Behind a walking robot's metal pelvis sit a wiring board and the fan that cools the hip drives. They need a closed, rounded cover that also brings in the air.

- Datum: waist axis, x forward, y left, z up. The pelvis's rear face is flat at x = -49, from z = -120 to -47. Below that, all but the middle 24 mm slopes away forward; above it stands the round waist drive, 6 mm further forward at its nearest. An opening in the face, 44 mm wide from z = -108 to -58, takes the fan's air. A notch in the face's top edge, from y = -2 to 13 and 8 mm deep, lets out the waist drive's cable.
- Tapped M3 holes in that face at y = ±38, z = -76.
- Board: 88 mm wide, z = -142 to -110, corners rounded to 3 mm, its outer side 5.6 mm off the face, with plugs on its upper edge.
- Fan: 40 x 40 x 10 mm, carried by this part, rear face at x = -76, centre y = 0, z = -72. It blows forward. Two M3 screws at (y, z) = (16, -56) and (-16, -88).
- The hips swing past on both sides: stay within y = ±64.
- Air should come in where it can't be seen and where nothing drops in.
- 1,000 a year; knocks only.

Nothing but knocks and a small fan loads this cover, so it is a 2 mm PC-ABS skin, and at 1,000 a year it is moulded. It pulls off straight backward: the flanks lean in by 1.5°, and the front is fully open toward the pelvis.

The body is about 116 mm wide and reaches back to x = -88, which leaves a space behind the fan for air to spread. Seven slots, about 4 mm wide and 10 mm apart, let air in through the underside, out of sight and safe from things falling in.

The cover rises to z = -35, but the pelvis's flat face ends at z = -47, so an arch about 75 mm wide and 10 mm high stands open there. Through it a small screw could drop in past the waist drive onto the board, so a shelf crosses the cover at the foot of the arch and catches it. A wall across the arch itself would lock the cover onto its mould; the shelf joins the skin at the sides and rear, and thins from 1.5 mm at the rear to 1 mm at the front, so it comes out straight. The cable notch would still let a screw in below the shelf, so a tongue runs on over the notch, 5 mm past the pelvis's rear face and to 1 mm from the drive at its nearest. The shelf stops 0.2 mm behind the pelvis, the tongue passes 0.3 mm above it, and the cable runs beneath both.

The bottom is not closed yet. Below z = -120 the pelvis slopes away from the cover's front edge, which leaves a hole about 40 mm wide and 25 mm high on each side of the middle, with the board's bare back behind it. Before the board goes on, a 0.5 mm polycarbonate sheet must be stuck to the pelvis's rear face, from z = -110 down to just inside the skin and as wide as the cover's inside, with holes for the board's two spacers. The model below doesn't yet have this sheet.

Two bosses bear on the pelvis and take the M3 screws in deep wells with 1.5 mm floors. Two further bosses, 8 mm across, grow from the rear wall to x = -76 with holes for threaded inserts. Two screws on a diagonal hold so light a fan, and the fan comes away with the cover, which opens the way to the board.

The part in CadQuery (millimetres):

```python
"""Pelvis back cover."""

import math
import cadquery as cq


def polar(r, angle):
    return r * math.cos(math.radians(angle)), r * math.sin(math.radians(angle))


WALL, SEAM = 2, 0.2
SKIN_DRAFT = 1.5
DRAFT = 0.75
LEAN, TAPER = (math.tan(math.radians(angle)) for angle in (SKIN_DRAFT, DRAFT))
RUMP_SKIN = [(-147, -80, -8, -57, 57, 3), (-105, -85, -3, -58, 58, 2.8), (-35, -88, 0, -57, 57, 2.8)]
RUMP_START, RUMP_END = (25, "edge"), (44, "ball x")
RUMP_SEAM = -44


def superellipse(angle, n):
    c, s = polar(1, angle)
    r = (abs(c) ** n + abs(s) ** n) ** (-1 / n)
    return r * c, r * s


def rounded(row, depth, how):
    """Rows that close an end over depth: the section turned about x ("ball x"), or flat with an "edge" of that radius."""
    z, x0, x1, y0, y1, n = row
    x, y, out = (x0 + x1) / 2, (y0 + y1) / 2, []
    for f in (0.2, 0.3, 0.4, 0.5, 0.6, 0.7, 0.8, 0.87, 0.93, 0.97, 0.99, 1):
        if how == "ball x":
            fx, fy = (1 - (1 - f * f) ** (n / 2)) ** (1 / n), f
            edge, full = 0, 2 + (n - 2) * f ** 3
        else:
            fx, fy = 1, 1
            edge, full = abs(depth) * (1 - f), n
        out.append((
            z + depth * (0.98 - math.sqrt(1 - f * f)),
            x + (x0 - x) * fx + edge,
            x + (x1 - x) * fx - edge,
            y + (y0 - y) * fy + edge,
            y + (y1 - y) * fy - edge,
            full,
        ))
    return out


def even(rows, count=18):
    """Rows at even steps, on curves that pass through the given ones and never overshoot them."""
    steps = [math.hypot(b[0] - a[0], max(abs(v - u) for u, v in zip(a[1:5], b[1:5]))) for a, b in zip(rows, rows[1:])]
    steps = [h ** 0.75 for h in steps]
    rates = [[(v - u) / h for u, v in zip(a, b)] for a, b, h in zip(rows, rows[1:], steps)]
    slopes = [rates[0], *([2 * p * q / (p + q) if p * q > 0 else 0 for p, q in zip(a, b)] for a, b in zip(rates, rates[1:])), rates[-1]]
    out = []
    for i in range(count):
        s, k = i * sum(steps) / (count - 1), 0
        while k < len(steps) - 1 and s > steps[k]:
            s, k = s - steps[k], k + 1
        t, h = s / steps[k], steps[k]
        out.append([(1 + 2 * t) * (1 - t) ** 2 * a + t * (1 - t) ** 2 * h * p + t * t * (3 - 2 * t) * b + t * t * (t - 1) * h * q for a, b, p, q in zip(rows[k], rows[k + 1], slopes[k], slopes[k + 1])])
    return out


def stations(wall):
    """The rows of a loft; with wall, those of the room inside it."""
    last = len(RUMP_SKIN) - 1

    def slope(k, i):
        a, b = RUMP_SKIN[max(k - 1, 0)], RUMP_SKIN[min(k + 1, last)]
        return (b[i] - a[i]) / (b[0] - a[0])

    rows = [
        (r[0], *(r[i] + wall * math.hypot(1, slope(k, i)) * (1 if i % 2 else -1) for i in range(1, 5)), r[5])
        for k, r in enumerate(RUMP_SKIN)
    ]
    for up, (depth, how) in ((1, RUMP_START), (-1, RUMP_END)):
        first, *rest = rows[::up]
        rows = (rounded((first[0] + up * wall, *first[1:]), up * max(depth - wall, 1), how) + rest)[::up]
    return even(rows, 22)


def half_body(wall=0):
    """What lies behind the skin's seam. Flanks and closed ends lean in from the seam, so that a straight mould leaves them."""
    rows, sections = stations(wall), []

    def inward(row, v):
        return LEAN * (v - 0.4 * ((row[2] - row[1]) / 2 + wall))

    foot = -0.1 * (1 + wall)
    for row in rows:
        share = (row[0] - rows[0][0]) / (rows[-1][0] - rows[0][0])
        reach, points = abs(row[1] - RUMP_SEAM), []
        for across, out in (superellipse(10 * k, row[5]) for k in range(19)):
            v = foot + (reach - foot) * out
            y = (row[3] + row[4] + (row[4] - row[3]) * across) / 2 - across * inward(row, v)
            z = row[0] + (1 - share) * inward(rows[0], v) - share * inward(rows[-1], v)
            points.append(cq.Vector(RUMP_SEAM - v, y, z))
        sections.append(cq.Wire.assembleEdges([
            cq.Edge.makeSpline(points, parameters=list(range(19))),
            cq.Edge.makeLine(points[-1], points[0]),
        ]))
    return cq.Workplane(obj=cq.Solid.makeLoft(sections))


FAR = 400


def posts(x, places, d, length):
    """Moulded rounds that run back from x at each (y, z), and widen from d at their start."""
    cones = [
        cq.Solid.makeCone(d / 2, d / 2 + TAPER * length, length, cq.Vector(x, y, z), cq.Vector(-1, 0, 0))
        for y, z in places
    ]
    return cq.Workplane(obj=cq.Compound.makeCompound(cones))


CLEARANCE = 3.4
BOSS = 9.5
WELL = 6.3
WELL_FLOOR = 1.5
INSERT = 4

PELVIS_X = 49
PELVIS_SEATS = [(-38, -76), (38, -76)]
FAN_X = -76
FAN_HOLES = [(16, -72 + 16), (-16, -72 - 16)]

# Air slots in the underside
pelvis_inlets = (
    cq.Workplane("YZ", origin=(-90, 0, 0))
    .pushPoints([(y, -146.5) for y in range(-30, 31, 10)])
    .slot2D(7 + 4.8, 4.8, 90)
    .extrude(-57 + 90, taper=DRAFT)
)

inside = half_body(WALL / 2)
bosses = inside.intersect(posts(FAN_X, FAN_HOLES, 8, 20))

# catches what drops in at the top; its tongue covers the cable notch
shelf = cq.Workplane("YZ", origin=(-82, 0, -46.2)).rect(120, 1.6).extrude(82 - PELVIS_X - SEAM, taper=0.5)
tongue = cq.Workplane("YZ", origin=(-82, 3.5, -46.2)).rect(27, 1.6).extrude(82 - 44, taper=0.5)
shelf = inside.intersect(shelf.union(tongue))

# Half a skin, hollowed, with a boss and a well over each seat
room = half_body(WALL).cut(posts(-PELVIS_X, PELVIS_SEATS, BOSS, 60))
cover = (
    half_body()
    .cut(room)
    .cut(cq.Workplane("YZ", origin=(-PELVIS_X, 0, 0)).rect(2 * FAR, 2 * FAR).extrude(FAR))
    .cut(posts(-PELVIS_X - WELL_FLOOR, PELVIS_SEATS, WELL, 60 - WELL_FLOOR))
    .cut(
        cq.Workplane("YZ", origin=(-PELVIS_X + 1, 0, 0))
        .pushPoints(PELVIS_SEATS)
        .circle(CLEARANCE / 2)
        .extrude(-(WELL_FLOOR + 1))
    )
    .union(bosses)
    .union(shelf)
    .cut(
        cq.Workplane("YZ", origin=(FAN_X, 0, 0))
        .pushPoints(FAN_HOLES)
        .circle(INSERT / 2)
        .extrude(-(INSERT + 1.1))
    )
    .cut(pelvis_inlets)
)

result = cover
```
